Wet soap goes soft if it lies in its own water. This part keeps a bar off the floor of a small travel case; a second one, in the lid, steadies the bar from above.

- Each sits in a square pocket that widens away from its floor. Base: 59.2 mm wide at the floor, 59.4 mm at 5 mm above it. Lid: 59.3 and 59.7 mm.
- Corners of the pockets: 0.6 to 0.8 mm radius over those 5 mm.
- With the lid shut, the two floors are 31.6 mm apart. The bar between the parts is 23 mm thick, 46 mm across and weighs 32 g; it should be held lightly.
- 10 ml of water may gather on the base's floor without reaching the bar.
- It stays in the lid upside down, yet comes out by hand for rinsing at up to 60 °C.
- One item must fit both pockets, and is also sold as a spare.
- Quantity: 400,000 a year, plus spares.

Water has to fall through while the bar stays up, so I use reticulated polyether foam: strands without cell walls, about 10 pores an inch, rated to 70 °C.

The thickness comes from two sides. Ten millilitres over a 59 mm square stand 2.9 mm deep, so the pad must be thicker than that. Shut, the bar leaves 31.6 - 23 = 8.6 mm for two pads, so each must exceed 4.3 mm to grip. At 5 mm, each is squeezed by about 0.7 mm.

A 60 mm square is 0.3 to 0.8 mm larger than either pocket, and friction at the edges holds it without glue. Foam is cut to about 0.5 mm, so a small pad may touch the lid's walls only near the floor; that hold needs a trial.

The corners stay sharp, since soft foam gives way to so small a radius. Plain squares can then be cut edge to edge from a 60 mm strip by one steel rule, without scrap.

CAD program (OpenSCAD, mm):

```openscad
// Pad.

$fn = 96;

pad_size = 60;
pad_t = 5;

// Reticulated polyether foam of 10 pores an inch, drawn without its cells
translate([-pad_size / 2, -pad_size / 2, 0])
    cube([pad_size, pad_size, pad_t]);
```
